Eight pivots in the side-brush linkages of each sweeping robot need a bearing seat, 640 a year. The seat is welded through a 22.3 mm hole in a link plate 7.9 mm thick and turns between two fork plates 39 mm apart. Two dry-running flanged bushes go in, one from each end; each is 14 mm outside, 10 mm inside and 10 mm long, with a flange 20 mm across and 1 mm thick. A brush that strikes a kerb twists the pivot across its axis with 21 N m. The bushes can stand only modest pressure, and grit and water are always about.

The twist has to become a pair of forces on two short bushes, so I set them as far apart as the fork allows. A boss 36 mm long plus two 1 mm flanges fills 38 of the 39 mm. The bushes' centres are then 26 mm apart, and 21 N m puts 810 N on each, or 8 MPa.

The outside is 22 mm, which slips into the link's hole and gives the flanges a full seat. That leaves a 4 mm wall round the 14 mm bore.

Turned S235 welds readily. Welding pulls a bore out of round, though, so the boss is turned with a 13 mm pilot bore, and the seat is drilled and reamed to 14 mm afterwards. The program shows the finished bore; turned to that size before welding, it would leave the reamer nothing to cut. A small chamfer at each mouth leads the bushes in.

The part in CadQuery (millimetres):

```python
"""Link boss."""

import cadquery as cq

BOSS_D = 22
BOSS_L = 36
BUSH_D = 14

bore = BUSH_D

r, mouth = BOSS_D / 2, BUSH_D / 2 + 0.5
lead = mouth - bore / 2

result = (
    cq.Workplane("XZ")
    .polyline([(mouth, 0), (r, 0), (r, BOSS_L - 0.5), (r - 0.5, BOSS_L), (mouth, BOSS_L), (bore / 2, BOSS_L - lead), (bore / 2, lead)])
    .close()
    .revolve(360, (0, 0, 0), (0, 1, 0))
)
```
